The body leads water from a fire monitor's barrel to a ring-shaped outlet, and a pattern sleeve of 104 mm bore slides 25 mm along it. Forward from its rear face, the barrel offers an M80 × 2 thread to 16 mm and a sealed 75.9 mm nose to 26 mm; a steel tube, 98 mm outside, 1 mm thick and 161.5 mm long, covers the rear, and an M6 set screw that passes through it at 9 mm locks the body on the barrel's thread; the sleeve's forward stop is at 162 mm; a 75.8 mm flow straightener must bear at 171 mm, pulling forward with up to 4.8 kN, because it holds a 45° cone whose 20 mm nose stands at 214 mm. It must pass 30 L/s with 0.65 MPa at the outlet (coefficient 0.85), survive 1.6 MPa and stay smooth in dirty water; 400 are made a year.

At 0.65 MPa water runs at 36 m/s, so 30 L/s needs 0.030 / (0.85 × 36) = 980 mm². The throat is 62 mm across, its corner broken by 3 mm, and opens at 45°, parallel to the cone and 4.95 mm from it. On a 63 mm circle that is the area needed.

Every surface but the set screw's hole is round about the axis, so the body is turned from 6061-T6, then drilled and tapped M6 from the side. Hard anodising resists the dirt.

The bore steps from 76 to 70 mm at 171 mm. This shoulder takes the straightener's 4.8 kN on 664 mm², only 7 MPa.

Outside, a 95.7 mm seat carries the tube, and the step up to 103.2 mm at 162 mm stops both tube and sleeve. The front land has grooves for a guide strip and an O-ring, so the sleeve's metal stays 0.4 mm clear. Between the lands the body is waisted to 84 mm to save mass; the 4 mm wall there sees 1.6 × 38 / 4 = 15 MPa.

The part in CadQuery (millimetres):

```python
"""Nozzle body, about z, which runs forward from the monitor's tilt axis: the rear face lies at z = 329."""

import math
import cadquery as cq

BORE = 65
STATIC_W = 3.4
COLLAR_END = 327
NOSE_D = 76
NOZZLE_THREAD = 80
THREAD_END = 345
NOSE_END = 355
RIM_T = 2
TUBE_S, TUBE_D, TUBE_WALL, TUBE_END = COLLAR_END + RIM_T, 98, 1, 491
BODY_END, BODY_LAND_D, BODY_WAIST_D, THROAT_D, THROAT_S = 570, 104, 84, 62, 557
LOCK_S = 338  # M6 set screw, on the +Y side
VANES_S = 440
VANES_L = 60
VANES_BORE = 70
BAFFLE_S = 543
STRIP_W = 4
STRIP_T = 1.55
STRIP_GAP = 0.4
FRONT_STRIP_S = 564.5
GUIDE_D = 125


def ring(inner, outer, z, width):
    return cq.Workplane("XY", origin=(0, 0, z)).circle(outer / 2).circle(inner / 2).extrude(width)


TUBE_SEAT_D, VANES_END, BODY_D = TUBE_D - 2 * TUBE_WALL - 0.3, VANES_S + VANES_L, BODY_LAND_D - 2 * STRIP_GAP
THROAT_EDGE = 3
THROAT_RUN = THROAT_EDGE / math.sqrt(2)  # along the 45 degree flare

# (diameter, z) corners; both profiles run toward +z
BODY_OUT = [(TUBE_SEAT_D - 2, TUBE_S), (TUBE_SEAT_D, TUBE_S + 1), (TUBE_SEAT_D, NOSE_END + 5), (BODY_WAIST_D, NOSE_END + 19), (BODY_WAIST_D, TUBE_END - 26), (TUBE_SEAT_D, TUBE_END - 16),
            (TUBE_SEAT_D, TUBE_END), (BODY_D - 1, TUBE_END), (BODY_D, TUBE_END + 0.5), (BODY_D, TUBE_END + 9), (BODY_WAIST_D, TUBE_END + 19), (BODY_WAIST_D, BODY_END - 42),
            (BODY_D, BODY_END - 18), (BODY_D, BODY_END - 0.5), (BODY_D - 1, BODY_END)]
BODY_IN = [(NOZZLE_THREAD + 1, TUBE_S), (NOZZLE_THREAD, TUBE_S + 0.5), (NOZZLE_THREAD, THREAD_END + 2), (NOSE_D + 2, THREAD_END + 2), (NOSE_D, THREAD_END + 3.5), (NOSE_D, VANES_END), (VANES_BORE, VANES_END),
           (THROAT_D, BAFFLE_S), (THROAT_D, THROAT_S - THROAT_EDGE), (THROAT_D + 2 * THROAT_RUN, THROAT_S + THROAT_RUN),
           (THROAT_D + 2 * (BODY_END - THROAT_S), BODY_END)]
BODY_GROOVE, BODY_RELIEF = (BODY_LAND_D - 4.4, BODY_END - 14, STATIC_W), (NOZZLE_THREAD + 0.6, THREAD_END - 2, 4)  # a sliding ring is squeezed only 12%
FRONT_STRIP = (BODY_LAND_D - 2 * STRIP_T - 0.1, FRONT_STRIP_S, STRIP_W + 0.2)

body = (
    cq.Workplane("XZ")
    .polyline([(d / 2, z) for d, z in BODY_OUT + BODY_IN[::-1]])
    .close()
    .revolve(360, (0, 0, 0), (0, 1, 0))
)
for root, s, width in (BODY_GROOVE, FRONT_STRIP):
    body = body.cut(ring(root, GUIDE_D, s, width))
body = body.cut(ring(BORE, *BODY_RELIEF))
body = body.cut(cq.Workplane("XZ", origin=(0, TUBE_D / 2, LOCK_S)).circle(3).extrude(12))

result = body
```
